While a router is being assembled, its carriage can be pushed along by hand, and something has to keep the rail blocks from leaving one end of a 20 mm profile rail; one is needed per machine, 40 a year. It can use the rail's last screw hole, 20 mm from the end: 6 mm through, with a counterbore of 9.5 mm, 8.5 mm deep, over an M5 thread that also holds the rail. Blocks ride close over the rail's top and carry a grease nipple that projects 9 mm, 6.5 mm above that top; allow for a push of 200 N, and for dust and damp.

A stepped bush under a longer M5 screw does this without another hole. Its 9.2 mm pilot fits the counterbore and backs the screw against the push. The pilot is 8.8 mm long, 0.3 more than the counterbore is deep: the bush seats on the counterbore's floor, still clamps the rail there, and its head stays off the ground top.

The head is 15 mm across and 2 mm thick, and stands in the block's path. The nipple can reach the screw's head first, so this is a stop for hand pushes only.

It is turned from 16 mm mild steel bar in one chucking, and zinc plated against rust.

The model, in build123d:

```python
"""Rail stop. It sits in the rail's last screw hole, and keeps the blocks on the rail."""

from build123d import *

LEAD_IN = 0.5  # chamfer on bores, spigots and shaft ends
CLEAR = {4: 4.5, 5: 5.5, 6: 6.6, 8: 9}  # ISO 273 medium
RAIL_SINK = 8.5
RAIL_STOP = dict(bore=CLEAR[5], head_d=15, head=2, pilot_d=9.2, pilot=RAIL_SINK + 0.3)


def turned(*outline):
    """A round body about z from its (radius, z) outline."""
    with BuildPart(mode=Mode.PRIVATE) as body:
        with BuildSketch(Plane.XZ):
            Polygon(*outline, align=None)
        revolve(axis=Axis.Z)
    return body.part


def stepped_bush(bore, head_d, head, pilot_d, pilot):
    """The screw bears on its head, at z = 0."""
    end = head + pilot
    return turned((bore / 2, 0), (head_d / 2, 0), (head_d / 2, head), (pilot_d / 2, head), (pilot_d / 2, end - LEAD_IN),
                  (pilot_d / 2 - LEAD_IN, end), (bore / 2, end))


result = stepped_bush(**RAIL_STOP)
```
